Each nozzle of a crop sprayer hangs 70 mm below its mounting foot on this part. Measured down from its top, a 14.8 mm spigot fills the first 14 mm and is held by M3 screws from two opposite sides at 10 mm. At the bottom the nozzle's own 14.8 mm spigot enters 10 mm, and a clamp ring of 18.1 mm bore grips the outside. A 6 mm hose comes down beside the stalk at about 22 degrees to its axis. It must get inside, a quarter turn from the screws, to reach the nozzle. The nozzle's tip is 54 mm below the stalk's end and may be knocked with 20 N. Chemicals wet it daily. Yearly need: 1,200.

Both spigots and the ring ask for a tube of 18 mm outside and 15 mm inside. Phenolic laminate tube comes in that form, is light and does not rust, so I saw it to 70 mm and only cut the openings.

The hose decides the main one. At 22 degrees a 6 mm hose needs 6 / sin 22° = 16 mm of height, plus about 4 mm to cross the 1.5 mm wall. The slot is 28 mm long and 9 mm wide, which leaves room to push the hose in by hand. It runs from 15 to 43 mm below the top, clear of both spigots, and cuts one wall only.

The knock bends the tube at the slot's upper end with 20 N × 109 mm = 2.2 N m. The full tube has a section modulus of about 296 mm³, or 7 MPa. The slot takes away nearly half of that modulus, which makes about 13 MPa, still low. One 3.4 mm hole drilled across takes both screws.

The part in CadQuery (millimetres):

```python
"""Stalk. Hangs down from z = 0."""

import cadquery as cq

M3_CLEAR = 3.4
STALK_L = 70
STALK_D, STALK_WALL = 18, 1.5
FOOT_BOLT = 10
WINDOW_AT, WINDOW_L, WINDOW_W = 29, 28, 9  # the hose's slot in a stalk

foot_bolt = (
    cq.Workplane("XZ", origin=(0, 0, -FOOT_BOLT))
    .circle(M3_CLEAR / 2)
    .extrude(STALK_D, both=True)
)

window = (
    cq.Workplane("YZ", origin=(0, 0, -WINDOW_AT))
    .slot2D(WINDOW_L, WINDOW_W, 90)
    .extrude(-STALK_D)
)

stalk = (
    cq.Workplane("XY")
    .circle(STALK_D / 2)
    .circle(STALK_D / 2 - STALK_WALL)
    .extrude(-STALK_L)
    .cut(foot_bolt)
    .cut(window)
)

result = stalk
```
